A toothed lifting belt, 50 mm wide, has to be bent round towards its drive pulley, and this roller does it. The belt's smooth back runs on it through about 119°. With 2,000 N in the belt, the roller sees 3.4 kN across its axle.

The axle's centre is 30 mm from the back of the belt's straight run. The roller turns on two 6002 bearings (15 x 32 x 9) that sit side by side at the belt's middle. On the fixed axle, a 19 mm collar meets one inner ring and a 19 mm spacer the other. The cheeks beside the roller are 56 mm apart.

Belt speed reaches 0.75 m/s, often reversing, in a dry hall. We need 50 a year.

The belt line fixes the diameter at 60 mm. I make the roller 54 mm wide: 2 mm beyond the belt on each side, and 1 mm clear of each cheek.

The outer rings turn with the roller under load, so they need a tight fit. The seat is bored to 31.98 mm, which also allows for aluminium growing more than steel when warm. It runs in from one end to a shoulder 9 mm past the middle, which centres the bearing pair under the belt. A circlip groove at their other face holds them. Past the shoulder the bore is 28 mm, so the turning roller clears the inner ring and the 19 mm collar.

Each bearing carries 1.7 kN, and about 14 mm of metal round the seat keeps it round. Rim and seat are turned from 6061 bar in one chucking, so they run true to each other; the roller is then parted off and faced. Black anodising protects the rim from the belt's rubbing. The rims have 0.5 mm chamfers so they can't cut its back.

The part in CadQuery (millimetres):

```python
"""Deflection roller."""

import cadquery as cq

BEARINGS = {"6004": (20, 27, 42, 12), "6202": (15, 21.4, 35, 11), "6002": (15, 20.4, 32, 9), "608": (8, 12.5, 22, 7)}  # bore, inner ring, outside, width
IDLER_SEAT = BEARINGS["6002"][3]
IDLER_BORE = BEARINGS["6002"][2] - 0.02  # N7, as the outer rings turn
IDLER_SHOULDER = 28
IDLER_GROOVE = (33.7, 1.3)
ROLLER_D = 60
DEFLECTOR_W = 54


def idler_bore(width):
    """From the open end: the seat of two 6002 bearings, down to their shoulder, as (diameter, z)."""
    end = width / 2
    return [(IDLER_BORE + 1, end), (IDLER_BORE, end - 0.5), (IDLER_BORE, -IDLER_SEAT), (IDLER_SHOULDER, -IDLER_SEAT), (IDLER_SHOULDER, -end)]


def idler_seat(width):
    shape = [(0, width / 2), *[(d / 2, z) for d, z in idler_bore(width)], (0, -width / 2)]
    seat = cq.Workplane("XZ").polyline(shape).close().revolve(360, (0, 0, 0), (0, 1, 0))
    groove = cq.Workplane("XY", origin=(0, 0, IDLER_SEAT)).circle(IDLER_GROOVE[0] / 2).extrude(IDLER_GROOVE[1])
    return seat.union(groove)


rim = ROLLER_D
width = DEFLECTOR_W

result = (
    cq.Workplane("XY", origin=(0, 0, -width / 2))
    .circle(rim / 2)
    .extrude(width)
    .edges("%CIRCLE")
    .chamfer(0.5)
    .cut(idler_seat(width))
)
```
